We need an edge that closes the space under the rear half of a delivery robot, so that cords and shoe tips do not run under it. Datum: floor level at the robot's centre, x toward this end.

It sits under a flat steel plate, underside at z 33. The plate's corners have radius 66.8 about (175, ±131); its end bows out to x 244.8 and its sides to y ±205.6. Stay above z 20 and within the plate's edge.

Keep clear of:
- two cover lugs, 18 wide at y ±72, from x 225 outward, z 30 to 33
- a push switch with an 18 mm head at (210.4, 173.1), which a finger must reach from outside
- two sensors looking down through 8 mm holes at (226.7, ±149.8)
- a charging dock that enters at y 0 and needs 60 mm of width
- two screw heads, 7.6 across, under the plate at (8, ±197.5)

It meets wet floors, cleaning agents and knocks from sills. 2,000 a year.

The strip must follow a curved edge, take knocks and survive wet cleaning, so it is EPDM, pressed in one mould and bonded under the plate.

The section is an L. A wall 4 mm thick hangs to z 22, which leaves 2 mm to the limit. Its top 3 mm widens inward to 10 mm, because a 4 mm edge alone would give the adhesive little area. The outer face lies 0.3 mm inside the plate's edge. The strip starts at x 22, 10 mm clear of the screw heads at the sides.

Notches 20 mm wide, from z 29.6 up, pass the 18 mm lugs. At the dock the hanging wall is cut away over 70 mm, while the bonded flange runs on and keeps the strip in one piece.

Round the switch, a 44 mm circle is cut from the wall for the finger, and a round notch of 18.4 mm in the flange clears the head. Clearances of 12 mm round the sensor holes touch only the flange, so the wall stays whole there.

The strip stops shoe tips higher than 22 mm where its wall is whole. At the dock and the switch it is open up to z 30, over 70 mm and about 41 mm, and a slim tip still gets under. The dock and the finger need these gaps, so the robot must not back or turn while someone stands close to this end.

Nor does the strip stop a cord that lies flat: one 8 mm thick passes under it with 14 mm to spare. Even an edge at the limit of z 20 would let it through, so no strip within the brief keeps such cords out. The lead engineer must choose. Either the limit drops well below z 8 for a soft lip, which would rub on sills and need its like at the front, or cords that come in there would catch behind it. Or the limit stays, and the strip is not counted on to stop cords. For as long as the strip ends at z 22, loose cords must be kept out of the robot's way.

CAD program (FreeCAD, mm):

```python
"""Rear strip, with x toward the robot's rear. The switch and the sensors are placed with x toward its front, and turned round when they are cut."""

import math
import FreeCAD as App
import Part
from FreeCAD import Vector

CHASSIS = (175, 131, 71, 2.6, 5.1)
SKIRT_Z0 = 30
STOP_HOLE = 16.2  # panel hole of a 16 mm button
LUG_Y = 72
LUG_W = 18
STRIP_Z0, STRIP_INSET, STRIP_T, STRIP_END = 22, 4.5, 4, 22
STRIP_NOTCH_Z, DOCK_NOTCH, FINGER_NOTCH = SKIRT_Z0 - 0.4, 70, 44
LUG_NOTCH = LUG_W + 2
PLATE_Z0, PLATE_T = 33, 4
PLATE_Z = PLATE_Z0 + PLATE_T
CORNER_SEAT, SWITCH_TURN, CLIFF_TURN = 55, 50, 20  # of the power switch and the rear cliff sensors, about a corner's centre
CLIFF_HOLE = 8
SIDES = (1, -1)


def tan(degrees):
    return math.tan(math.radians(degrees))


def radial(r, degrees):
    return Vector(r * math.cos(math.radians(degrees)), r * math.sin(math.radians(degrees)), 0)


def in_corner(end, side, r, turn):
    """A place from above, r from a corner's centre and so far round from the end."""
    way = radial(r, turn)
    return end * (CHASSIS[0] + way.x), side * (CHASSIS[1] + way.y)


SWITCH_AT = in_corner(-1, -1, CORNER_SEAT, SWITCH_TURN)
CLIFFS = [in_corner(-1, s, CORNER_SEAT, CLIFF_TURN) for s in SIDES]


def plan_points(form, inset):
    """The end's apex; start, middle and end of the corner; and the side's apex."""
    x, y, r, end_bow, side_bow = form
    a, m, b = [Vector(x, y, 0) + radial(r - inset, turn) for turn in (end_bow, 45, 90 - side_bow)]
    return Vector(a.x + a.y * tan(end_bow / 2), 0, 0), a, m, b, Vector(0, b.y + b.x * tan(side_bow / 2), 0)


def plan(form, inset=0):
    """The outline from above, set in by inset."""
    nose, a, m, b, flank = plan_points(form, inset)

    def at(p, end, side):
        return Vector(end * p.x, side * p.y, 0)

    arcs = [
        (at(a, 1, -1), nose, a),
        (a, m, b),
        (b, flank, at(b, -1, 1)),
        (at(b, -1, 1), at(m, -1, 1), at(a, -1, 1)),
        (at(a, -1, 1), at(nose, -1, 1), at(a, -1, -1)),
        (at(a, -1, -1), at(m, -1, -1), at(b, -1, -1)),
        (at(b, -1, -1), at(flank, 1, -1), at(b, 1, -1)),
        (at(b, 1, -1), at(m, 1, -1), at(a, 1, -1)),
    ]
    return Part.Face(Part.Wire([Part.Arc(*points).toShape() for points in arcs]))


def prism(inset, z0, z1):
    return plan(CHASSIS, inset).translated(Vector(0, 0, z0)).extrude(Vector(0, 0, z1 - z0))


def block(x0, x1, y0, y1, z0, z1):
    return Part.makeBox(x1 - x0, y1 - y0, z1 - z0, Vector(x0, y0, z0))


def bore(x, y, d, length):
    return Part.makeCylinder(d / 2, length, Vector(x, y, 0))


def strip_half(t):
    """A strip's wall round one end, under the base plate; the cover's lugs pass through its notches."""
    strip = prism(STRIP_INSET, STRIP_Z0, PLATE_Z0)
    strip = strip.cut(prism(STRIP_INSET + t, 0, 50))
    strip = strip.cut(block(-260, STRIP_END, -230, 230, 0, 50))
    for s in SIDES:
        strip = strip.cut(block(210, 256, s * LUG_Y - LUG_NOTCH / 2, s * LUG_Y + LUG_NOTCH / 2, STRIP_NOTCH_Z, 50))
    return strip


x, y = SWITCH_AT
strip = strip_half(10)
strip = strip.cut(prism(STRIP_INSET + STRIP_T, 0, SKIRT_Z0))
strip = strip.cut(block(210, 256, -DOCK_NOTCH / 2, DOCK_NOTCH / 2, 0, SKIRT_Z0))
strip = strip.cut(bore(-x, -y, FINGER_NOTCH, SKIRT_Z0))  # a finger reaches the power switch under the cover's edge
strip = strip.cut(bore(-x, -y, STOP_HOLE + 2.2, PLATE_Z))
for u, v in CLIFFS:
    strip = strip.cut(bore(-u, -v, CLIFF_HOLE + 4, PLATE_Z))

result = strip.removeSplitter()
Part.show(result)
```
